This piece forms the front opening of a bellows lens shade and takes its knocks. Take all positions from the lens axis.

- Behind it, a bellows end frame 117 mm square outside and 101 mm inside is cemented on.
- On its front lie 113.5 mm square masks. Each side has a spring holder on three M1.6 screws, 60.3 mm out, at heights −40, 0 and +40 mm. The screws reach 2.1 mm into this piece.
- It is carried only by the end of a slide 36 mm wide, through two M3 screws 15 mm either side of centre and 65.9 mm below the axis.
- The shade's feet stand 74.5 mm below the axis.

The clear opening must be at least 88 mm square, and the bag pocket is 140 mm wide. Expect 30 N on the top edge from ahead, above or the side. We need 3,000 a year, with no money for another die.

With no die allowed, the frame is a flat piece, laser cut from sheet, tapped and painted black. It is 125 mm square round a 98 mm window, which leaves bars 13.5 mm wide for the cement and the screws.

A knock from ahead is the worst case, as it bends the thin bars flatwise. Each side bar takes 15 N, 102.5 mm above its lowest screw hole. In 2.28 mm sheet that gives 15 × 102.5/10.3 = 149 MPa. Soft 5052 sheet yields at about 190 MPa and leaves little for the corners, so I use 7075-T6, at about 500 MPa. The window corners have a 6 mm radius.

The sheet also gives the M1.6 screws their full 2.1 mm of thread. A tab 39 mm wide runs down to the feet's level and carries the two 3.2 mm holes for the slide.

CAD program (CadQuery, mm):

```python
"""Front frame."""

import cadquery as cq

AXIS = 74.5  # optical axis above the feet
M3_CLOSE = 3.2
M16 = 1.6
RAIL_Z = 8.6
RIB_X = 15
FRONT, FRONT_CORNER, FRONT_T, WINDOW, WINDOW_R = 125, 9.8, 2.28, 98, 6
HOLDER_X, HOLDER_PITCH = 60.3, 40
TAB_W, TAB_R = 39, 6  # front foot
HOLDER_HOLES = [(side * HOLDER_X, row * HOLDER_PITCH) for side in (-1, 1) for row in (-1, 0, 1)]
FOOT_HOLES = [(side * RIB_X, RAIL_Z - AXIS) for side in (-1, 1)]


def plate(width, height):
    """A plate of the frame's thickness, centred on the optical axis."""
    return cq.Workplane("XY").box(width, height, FRONT_T, centered=(True, True, False))


foot = plate(TAB_W, AXIS).edges("|Z").fillet(TAB_R).translate((0, -AXIS / 2, 0))
window = plate(WINDOW, WINDOW).edges("|Z").fillet(WINDOW_R)

frame = (
    plate(FRONT, FRONT)
    .edges("|Z").chamfer(FRONT_CORNER)
    .edges("|Z").fillet(1.5)
    .union(foot)
)

# The inner corners where the foot meets the square
frame = (
    frame.edges("|Z")
    .edges(
        cq.selectors.BoxSelector(
            (-TAB_W / 2 - 1, -FRONT / 2 - 1, -1),
            (TAB_W / 2 + 1, -FRONT / 2 + 1, FRONT_T + 1),
        )
    )
    .fillet(2)
    .cut(window)
)

for holes, diameter in ((HOLDER_HOLES, M16), (FOOT_HOLES, M3_CLOSE)):
    frame = frame.cut(
        cq.Workplane("XY").pushPoints(holes).circle(diameter / 2).extrude(FRONT_T)
    )

result = frame
```
